This part ties a walking robot's two hips together and holds the drive that turns its waist. Datum: the middle of the hip pitch axis, x left, y back, z up.

- Waist drive: goes in from below, front face at z = 105. Body 74 mm across, 81 at its lower end, 54 long. Nose 53 x 2. Six M3 on a 63 mm circle, 30 degrees off the y axis; 3 mm dowel toward the front.
- The waist turns above z = 111.5.
- Hip drives: 95 mm barrels along the x axis, on both sides.
- Hip sides: meet this part at x = ±41.5. M5 at y = ±36, z = 44 and 94; 5 mm dowels at y = ±36, z = 69.
- Walls at y = ±44, M2.5: inertial unit behind, x = ±12, z = 88; cable sockets, z = 52.5 and 79.5, x = 19.5 behind and ±19.5 in front.

Peak torques are 160 N·m from each hip, about x or y, and 90 from the waist. We need 100 a year.

Everything here is a seat that must line up with another, so I mill one block of 7075-T6 and anodise it. The result is a box 83 mm wide, 88 deep and 76 high over its round top, which is 84 across and so sets the block's width.

The waist drive hangs from a 6 mm top plate, which ends 0.5 mm under the turning waist. Its bore clears the rim by 0.5 mm and leaves 3 mm of front and back wall at the thinnest. The sides are open over 48 mm, so the metal stays in the four corners, where the screws need it. A cylindrical cut of 96.4 mm along x lets the walls sit just over the hip barrels.

The dowels carry hip pitch: 160 N·m over 72 mm is 2.2 kN each, or 113 MPa of shear in a 5 mm pin. They are pressed 11 mm deep. Hip roll pulls on two screws 50 mm from the other two, 1.6 kN each, in threads 12 mm deep.

The model, in CadQuery:

```python
"""Pelvis top. A box round the waist's module. Its front and back walls tie the two sides together, just over the hip modules."""

import cadquery as cq

HIP_Z = 698
PITCH = {5: 0.8}
CLEARANCE_HOLE = {3: 3.4}
COUNTERBORE = {3: 6}
SLIP = 0.04
DOWEL_FIT, REAM_STOCK, REAM_RUN_ON = 0.02, 0.2, 1  # ISO 8734 dowels: the reamer is this much under size where one is pressed in, and over size where it locates or is bonded
LARGE_RIM = 95
MEDIUM_BODY, MEDIUM_RIM, MEDIUM_NOSE, MEDIUM_PLATE = 74, 81, 53, 6
MEDIUM_FRONT = (3, 63)  # screw thread and circle
MEDIUM_FRONT_DOWEL = 3
WAIST_FACE_Z = 803

COVER_THREAD = 2.5
POST_X = 41.5
POST_TOP = WAIST_FACE_Z - HIP_Z
CORE_Y = 44
CORE_Z = (35, 102)
CORE_BOSS_R = 42
PELVIS_SCREWS = [(y, z) for y in (-36, 36) for z in (44, 94)]
PELVIS_DOWELS = [(y, 69) for y in (-36, 36)]
PELVIS_DOWEL = 5
PELVIS_DOWEL_IN = 11
IMU_SCREWS = [(x, 88) for x in (-12, 12)]
COUPLING_X = 19.5
COUPLING_SCREW_Z = (52.5, 79.5)

bottom, roof = CORE_Z
wide = POST_X

# The box, and the boss under the waist's module
top = (
    cq.Workplane("XY", origin=(0, 0, bottom))
    .box(2 * wide, 2 * CORE_Y, roof - bottom, centered=(True, True, False))
    .edges("|Z")
    .fillet(2)
    .union(cq.Workplane("XY", origin=(0, 0, roof)).circle(CORE_BOSS_R).extrude(POST_TOP + MEDIUM_PLATE - roof))
)

# Room for the waist's module, and for the hip modules below
floor = cq.Workplane("XY", origin=(0, 0, bottom))
top = (
    top.cut(floor.circle(MEDIUM_RIM / 2 + 0.5).extrude(roof - 6 - bottom))
    .cut(floor.rect(100, 48).extrude(roof - 6 - bottom))
    .cut(floor.circle(MEDIUM_BODY / 2 + 1).extrude(POST_TOP - bottom))
    .cut(cq.Workplane("YZ").circle(LARGE_RIM / 2 + 0.7).extrude(wide, both=True))
)

# The bore for the module's nose, its sunk screws and its dowel
thread, circle = MEDIUM_FRONT
top = (
    top.copyWorkplane(cq.Workplane("XY", origin=(0, 0, POST_TOP + MEDIUM_PLATE)))
    .pushPoints([(0, 0)])
    .hole(MEDIUM_NOSE + SLIP, MEDIUM_PLATE)
    .polarArray(circle / 2, 0, 360, 6)
    .cboreHole(CLEARANCE_HOLE[thread], COUNTERBORE[thread], thread, MEDIUM_PLATE)
    .pushPoints([(0, -circle / 2)])
    .hole(MEDIUM_FRONT_DOWEL + DOWEL_FIT, MEDIUM_PLATE)
)

# Threads and dowel seats in both sides; the drills run on past the taps and the reamers
for side in (1, -1):
    face = cq.Workplane("YZ", origin=(side * wide, 0, 0))
    for spots, d, depth in (
        (PELVIS_SCREWS, 5, 12),
        (PELVIS_SCREWS, 5 - PITCH[5], 12 + 2 * PITCH[5]),
        (PELVIS_DOWELS, PELVIS_DOWEL - DOWEL_FIT, PELVIS_DOWEL_IN),
        (PELVIS_DOWELS, PELVIS_DOWEL - REAM_STOCK, PELVIS_DOWEL_IN + REAM_RUN_ON),
    ):
        top = top.cut(face.pushPoints(spots).circle(d / 2).extrude(-side * depth))

# Screws of the IMU and of the cable couplings
front = cq.Workplane("XZ", origin=(0, CORE_Y, 0))
back = cq.Workplane("XZ", origin=(0, -CORE_Y, 0))
front_couplings = [(COUPLING_X, z) for z in COUPLING_SCREW_Z]
back_couplings = [(x, z) for x in (-COUPLING_X, COUPLING_X) for z in COUPLING_SCREW_Z]
top = (
    top.cut(front.pushPoints(IMU_SCREWS).circle(COVER_THREAD / 2).extrude(6))
    .cut(front.pushPoints(front_couplings).circle(COVER_THREAD / 2).extrude(12))
    .cut(back.pushPoints(back_couplings).circle(COVER_THREAD / 2).extrude(-12))
)

result = top
```
